Each hip and each ankle of a small walking robot has a compact unit of two drives that rolls about a fore-aft axis. This part holds the unit at both ends and joins it, at the hip, to a yaw drive above, or, at the ankle, to the sole below. One design must suit all four places: 40 a year.

Datum: where the roll and yaw axes cross; y rearward, in mm.

- Rear horn: face at y 62, boss 8 across, eight M2 threads on a 16 circle. It drives with up to 2.8 N m.
- Front pivot: face at y −25.5, same threads, turning freely; its bearing's 11.2 flange must be held in.
- Yaw horn or sole: flat face 33 from the roll axis. The horn is like the rear one, centred on the yaw axis; the sole has M3 studs at x ±5, y −15.5 and 52.
- The unit rolls ±30°. On the side of that flat face it stays within 27 of the roll axis.

Two upright cheeks and a web between them make a U, 87.5 mm inside. It is folded from laser-cut 5052-H32.

The front pivot turns freely, so all 2.8 N m enters at the rear cheek and twists the web on its way to the middle. Side flanges 7.5 mm deep stiffen the web, but must stop 4 mm short of the end bends. There, only a strip 22.4 mm wide is left: 3 × 2,800 / (22.4 × 2²) = 94 MPa in a 2 mm sheet, against some 110 MPa at yield. A 1.5 mm sheet would reach 167 MPa. The reliefs at those places are flat arcs only 0.3 mm deep, to keep that width.

The flanges' lower edges are 28.9 mm from the roll axis, clear of the unit. The rear bore is 8.2 mm for the boss. The front one is 10.2 mm and still covers the bearing's flange. For the sole, two round holes locate the rear studs, and slots give the front ones play.

The part in FreeCAD (millimetres):

```python
"""Yoke. Spans a hip or ankle block from its idler to its roll horn; the web lies on the yaw horn or on the sole."""

import math
import FreeCAD as App
import Part
from FreeCAD import Vector

YOKE_H = 33  # outer face of a yoke's web to the crossing axes
THICK = 2
M2_HOLE = 2.2
M3_HOLE = 3.4
CASE_T = 35.5
FLANGE_Z = 14.75
HOLE_X = 15
HORN_PCD = 16
HORN_Z = 20.75
BOSS_D = 8
BOSS_HOLE, IDLER_HOLE = BOSS_D + 0.2, 10.2
IDLER_H = HORN_Z - CASE_T / 2
ON_WEB = [0, 45, 135, 180, 225, 315]  # six screws, clear of the flanges
FRAME_WEB = 2.4
FRAME_SEAT = 3
FRAME_TOP = FRAME_SEAT + FRAME_WEB
PIVOT_TOP = 7.5
BACK_H = 6.1
PIVOT_Y = HOLE_X + PIVOT_TOP
ROLL_Y = HOLE_X + FRAME_TOP + BACK_H + FLANGE_Z  # pitch axis to the middle of the roll servo
YOKE_W, YOKE_FLANGE_H = 23, 7.5
YOKE_RELIEF, YOKE_RELIEF_L = 0.3, 4  # depth and length: a flat arc, since the roll torque twists the web there
YOKE_FLANGE_X = YOKE_W / 2 + 2 * THICK
YOKE_FRONT, YOKE_REAR = PIVOT_Y + IDLER_H, ROLL_Y + HORN_Z
YOKE_SLOT_X, YOKE_SLOT_W = 5, 4.5
STUD_X = YOKE_SLOT_X
STUD_Y = (-15.5, 52)
X = Vector(1, 0, 0)
Y = Vector(0, 1, 0)
Z = Vector(0, 0, 1)
SIDES = (1, -1)


def line(a, b):
    return Part.LineSegment(a, b).toShape()


def arc(a, b, c):
    return Part.Arc(a, b, c).toShape()


def window(x, y, w, h, r=2):
    """Cutter for a rounded window in a sheet that lies on the XY plane."""
    box = Part.makeBox(w, h, THICK + 2, Vector(x - w / 2, y - h / 2, -1))
    return box.makeFillet(r, [e for e in box.Edges if abs(e.CenterOfMass.z - THICK / 2) < 0.01])


def holes(places, d):
    """Cutters for round holes in a sheet that lies on the XY plane."""
    return [Part.makeCylinder(d / 2, THICK + 2, Vector(x, y, -1)) for x, y in places]


def on_circle(angles, toward=0):
    return [(HORN_PCD / 2 * math.cos(math.radians(toward + a)), HORN_PCD / 2 * math.sin(math.radians(toward + a))) for a in angles]


def horn_holes(bore=BOSS_HOLE):
    return holes([(0, 0)], bore) + holes(on_circle(range(0, 360, 45), 22.5), M2_HOLE)


def web_holes():
    return holes([(0, 0)], BOSS_HOLE) + holes(on_circle(ON_WEB, 90), M2_HOLE)


def fold(axis_at, out_a, out_b, length, t):
    """A right-angle bend about a point on its axis, between two faces that look to out_a and out_b."""
    axis = out_a.cross(out_b)
    c = axis_at - axis * (length / 2)
    middle = (out_a + out_b) * math.sqrt(0.5)
    quarter = Part.Wire([
        arc(c + out_a * (2 * t), c + middle * (2 * t), c + out_b * (2 * t)),
        line(c + out_b * (2 * t), c + out_b * t),
        arc(c + out_b * t, c + middle * t, c + out_a * t),
        line(c + out_a * t, c + out_a * (2 * t)),
    ])
    return Part.Face(quarter).extrude(axis * length)


t, axis_z, half = THICK, YOKE_H - 2 * THICK, YOKE_W / 2
front, rear = -YOKE_FRONT + t, YOKE_REAR - t
first, last = front + YOKE_RELIEF_L, rear - YOKE_RELIEF_L
waist = half - YOKE_RELIEF

# web
outline = Part.Wire([
    line(Vector(-half, front, 0), Vector(half, front, 0)),
    arc(Vector(half, front, 0), Vector(waist, (front + first) / 2, 0), Vector(half, first, 0)),
    line(Vector(half, first, 0), Vector(half, last, 0)),
    arc(Vector(half, last, 0), Vector(waist, (last + rear) / 2, 0), Vector(half, rear, 0)),
    line(Vector(half, rear, 0), Vector(-half, rear, 0)),
    arc(Vector(-half, rear, 0), Vector(-waist, (last + rear) / 2, 0), Vector(-half, last, 0)),
    line(Vector(-half, last, 0), Vector(-half, first, 0)),
    arc(Vector(-half, first, 0), Vector(-waist, (front + first) / 2, 0), Vector(-half, front, 0)),
])
cutters = web_holes()
for s in SIDES:
    cutters.append(window(s * YOKE_SLOT_X, STUD_Y[0], YOKE_SLOT_W, 8))
    cutters += holes([(s * STUD_X, STUD_Y[1])], M3_HOLE)
web = Part.Face(outline).extrude(Z * t).cut(cutters).translated(Z * (YOKE_H - t))
parts = []

# end plates, drawn flat and stood up
outline = Part.Wire([
    arc(Vector(-half, 0, 0), Vector(0, -half, 0), Vector(half, 0, 0)),
    line(Vector(half, 0, 0), Vector(half, axis_z, 0)),
    line(Vector(half, axis_z, 0), Vector(-half, axis_z, 0)),
    line(Vector(-half, axis_z, 0), Vector(-half, 0, 0)),
])
for y, way, bore in ((-YOKE_FRONT, -Y, IDLER_HOLE), (YOKE_REAR, Y, BOSS_HOLE)):
    cutters = horn_holes(bore)
    for s in SIDES:
        cutters.append(window(s * YOKE_SLOT_X, 18.5, YOKE_SLOT_W, 13))
    plate = Part.Face(outline).extrude(Z * t).cut(cutters)
    stand = App.Placement(Vector(0, max(y, y + way.y * t), 0), App.Rotation(X, 90))
    parts.append(plate.transformed(stand.toMatrix()))
    parts.append(fold(Vector(0, y, axis_z) - way * t, Z, way, YOKE_W, t))

# side flanges
low = YOKE_H - YOKE_FLANGE_H
for s in SIDES:
    x = s * (YOKE_FLANGE_X - t / 2)
    flange = Part.makeBox(t, last - first, axis_z - low, Vector(x - t / 2, first, low))
    corners = [e for e in flange.Edges if abs(e.CenterOfMass.x - x) < 0.01 and abs(e.CenterOfMass.z - low) < 0.01]
    parts.append(flange.makeFillet(2, corners))
    parts.append(fold(Vector(s * half, (first + last) / 2, axis_z), Z, X * s, last - first, t))

result = web.fuse(parts).removeSplitter()
Part.show(result)
```
